At both ends of a servo motor's magnet rotor a ring stops the magnets endways and gives a place to correct imbalance with putty. It grips a steel shaft seat of 17.97 mm, up to 75 °C and 3000 rpm, and lies against a core whose magnets fill the space from 17.3 to 20.3 mm radius. Fixed stator parts begin at 21 mm radius, and up to 6 mm of length is free. The ring touches the ends of eight alternating poles and must not lead their flux from one to the next. Two go into each motor, 12,000 a year.

A steel ring would bridge north and south poles, so this one is aluminium 6061-T6. It is a plain round part in modest numbers, so I turn and part it from bar.

The bore is 17.93 mm, 0.04 mm under the shaft, and the ring goes on hot. Aluminium grows more than steel, but by 75 °C only about 0.01 mm of the grip is lost: 18 mm × 11 millionths × 55 K.

At 38 mm outside, its flat face covers the magnets' ends up to 18.5 mm radius. That stops them endways and stays 2 mm inside the fixed parts.

Eight 3 mm holes on a 30 mm circle go right through the 4 mm thickness. Each holds 28 mm³ of putty, and with one every 45° a correction can be shared between two neighbours. The edges of bore and rim are chamfered 0.5 mm, which helps the hot ring start onto its seat.

The model, in build123d:

```python
"""Balance ring."""

from build123d import *

LEAD_IN = 0.5
CORE_BORE, CORE_PLAY = 18, 0.03  # filled with retaining compound
CORE_SEAT_D = CORE_BORE - CORE_PLAY
BALANCE_D, BALANCE_T = 38, 4
BALANCE_BORE = CORE_SEAT_D - 0.04  # shrunk on
BALANCE_HOLES, BALANCE_HOLE, BALANCE_CIRCLE = 8, 3, 30

with BuildPart() as ring:
    with BuildSketch():
        Circle(BALANCE_D / 2)
        Circle(BALANCE_BORE / 2, mode=Mode.SUBTRACT)
    extrude(amount=BALANCE_T)
    chamfer(ring.edges().filter_by(GeomType.CIRCLE), LEAD_IN)
    # holes for balancing putty
    with PolarLocations(BALANCE_CIRCLE / 2, BALANCE_HOLES):
        Hole(BALANCE_HOLE / 2)

result = ring.part
```
